Design the pivot pin for a sprung wheel arm in a warehouse robot. All positions run outward along the pin's axis from the inner face of the inner frame wall.

The walls are 5 mm steel, at 0 to 5 and 123.5 to 128.5 mm, with 20 mm holes reamed in line. Between them the arm's hub turns on two bronze bushes of 20.03 mm bore, at 7.5 to 27.5 and 101 to 121 mm. The arm rocks 4.5° up and 6° down, all day long. The inner bush can load the pin with 4 kN.

The pin is pushed in from outside. A 4 mm keeper plate, screwed against the inner wall's inner face, has its edge 7.1 mm from the axis and must stop the pin from wandering out. A cover lies flat on the outer wall, so nothing may stand past 128.5 mm. Make 600 a year.

Bronze on a pin that only rocks wears one small patch, so the surface matters more than the core. The pin is turned from C45, induction hardened to about 55 HRC where both bushes run, and then ground to 19.97 mm. That leaves 0.06 mm in the bushes and lets it slide through both walls by hand. Grinding alone wouldn't do: plain C45 stays at about 200 HB, too soft to rock in bronze all day. The hardening comes first, so that the grinding takes out any warp it leaves.

Strength is no problem. The inner bush pushes 15 mm from the middle of the wall, so 4 kN makes about 53 N m. On a 20 mm pin that is 67 MPa.

To hold it endways I turn a groove to 14 mm diameter, 4.15 mm wide, for the 4 mm keeper. It lies inboard of the wall, where the pin carries no load, so the notch costs no strength. The pin is 138 mm long: it begins 10 mm inboard of the wall, to leave a full collar behind the groove, and ends 0.5 mm short of the cover. A 1 mm chamfer at each end leads it through the bushes.

CAD program (build123d, mm):

```python
"""Swing pin. z runs outward from the pin's inner end, which lies 10 mm inboard of the brief's datum.
WEB_X and PIN_START are measured from the robot's middle."""

from functools import cache
from build123d import *

CUT = Mode.SUBTRACT
SLIP = 0.03  # a reamed hole over or under its pin
WEB_T = 5
WEB_X = (280, 280 + WEB_T)
PIN_D = 20
KEEPER_T = 4


def outline(plane, corners):
    """A closed outline; a third number rounds that corner."""
    with BuildSketch(plane) as sketch:
        with BuildLine():
            Polyline([c[:2] for c in corners], close=True)
        make_face()
        for radius in {c[2] for c in corners if len(c) > 2 and c[2]}:
            spots = [Vector(c[:2]) for c in corners if c[2:] == (radius,)]
            fillet([v for v in sketch.vertices() if any((Vector(v) - s).length < 1e-6 for s in spots)], radius)
    return sketch.sketch


def frame(u, v, r=0):
    return [(u[0], v[0], r), (u[1], v[0], r), (u[1], v[1], r), (u[0], v[1], r)]


def turned(*profile, mode=Mode.ADD):
    revolve(outline(Plane.XZ, profile), Axis.Z, mode=mode)


PIN_START, PIN_L = 270, 138
PIN_GROOVE = (WEB_X[0] - PIN_START - KEEPER_T - 0.15, WEB_X[0] - PIN_START)
PIN_GROOVE_D = 14


@cache
def make_swing_pin():
    r = (PIN_D - SLIP) / 2  # ground, after induction hardening to about 55 HRC where both bushes run
    with BuildPart() as pin:
        turned((0, 0), (r - 1, 0), (r, 1), (r, PIN_L - 1), (r - 1, PIN_L), (0, PIN_L))
        turned(*frame((PIN_GROOVE_D / 2, r), PIN_GROOVE), mode=CUT)
    return pin.part


result = make_swing_pin()
```
